This piece encloses the front of a small motorised height slide on a welding carriage, and stops the slide at the bottom.

Positions are from the foot (z), the middle (x) and the front face of the slide's base plate (forward).

- Base plate: 66 mm wide, 122 mm high, with 3.4 mm holes for screws from behind at x ±29.7, z 12 and 70.
- Carrier: x ±26, 9 to 32 mm forward. It sweeps z 14 to 122 and must be stopped at z 14, against up to 350 N.
- Guide block behind it: 34 mm wide about x -9, up to 23 mm forward, down to z 4.6.
- The block's rail: 15 mm wide about x -9, up to 11.5 mm forward, from z 2.5 to 121.5.
- Lead screw: 10 mm, at x 17, 20 mm forward, ending at z 15.
- Two fins on the carrier, 7 mm wide at x ±12, reach 43 mm forward and sweep z 30 to 121. The piece is fitted over them from the front.
- A plate on the fins moves 41 mm forward of the base.
- The slide's head plate lies on top of the base plate, at z 122, and reaches 40 mm forward.
- Spatter falls on it. 150 a year.

The slide's own guide carries the torch, so this is a housing with one loaded spot, its floor. At 150 a year I mill it from a 6061 block and anodise it black.

The block is 66 x 36 x 122 mm, which leaves 5 mm to the plate moving in front. The pocket is 53 mm wide and 33 mm deep: 0.5 mm beside the carrier and 1 mm before it. That leaves side walls of 6.5 mm, just enough for M3 threads in their middle, and a front of 3 mm.

The pocket ends at z 14, and the solid below is the stop. 350 N is 88 N of shear on each screw. A second recess, 35 mm wide and 24 mm deep, runs down to z 1.5 for the guide block and, 1 mm below it, clears the end of the rail, while the carrier lands on the metal beside and before it.

Two 8 mm slots pass the fins with 0.5 mm a side. They and the pocket are open at the top, where the head plate covers them. Inside corners are rounded for the cutter.

The part in CadQuery (millimetres):

```python
"""Slide column."""

import cadquery as cq

COLUMN_W = 66
COLUMN_D = 36
COLUMN_H = 122
SLOTS_X, FIN_W = (-12, 12), 7
COLUMN_WALL = 3
COLUMN_RELIEF = -24
HEIGHT_RANGE = (-22, 38)
CARRIER_Z = 60
CARRIER_H = 48
COLUMN_SCREWS = [(x, z) for x in (-29.7, 29.7) for z in (12, 70)]
LIFT_RAIL_X = -9
LIFT_BLOCK_W = 34


def pocket(width, middle, back, zs, radius):
    """A cutter from y = back to the front face, with its edges along y rounded."""
    return (
        cq.Workplane("XY", origin=(middle, back, zs[0]))
        .box(width, -back, zs[1] - zs[0], centered=(True, False, False))
        .edges("|Y")
        .fillet(radius)
    )


foot = CARRIER_Z - CARRIER_H / 2 + HEIGHT_RANGE[0]
column = (
    cq.Workplane("XY", origin=(0, -COLUMN_D, 0))
    .box(COLUMN_W, COLUMN_D, COLUMN_H, centered=(True, False, False))
    .faces("<Y")
    .edges("not >Z")
    .chamfer(2)
)
column = column.cut(pocket(53, 0, COLUMN_WALL - COLUMN_D, (foot, COLUMN_H + 10), 4.5))
# room for the guide block and its rail
column = column.cut(pocket(LIFT_BLOCK_W + 1, LIFT_RAIL_X, COLUMN_RELIEF, (1.5, foot + 10), 3.5))
for x in SLOTS_X:
    column = column.cut(pocket(FIN_W + 1, x, -COLUMN_D, (foot + 2, COLUMN_H + 10), 3.5))
column = column.cut(cq.Workplane("XZ").pushPoints(COLUMN_SCREWS).circle(3 / 2).extrude(10))

result = column
```
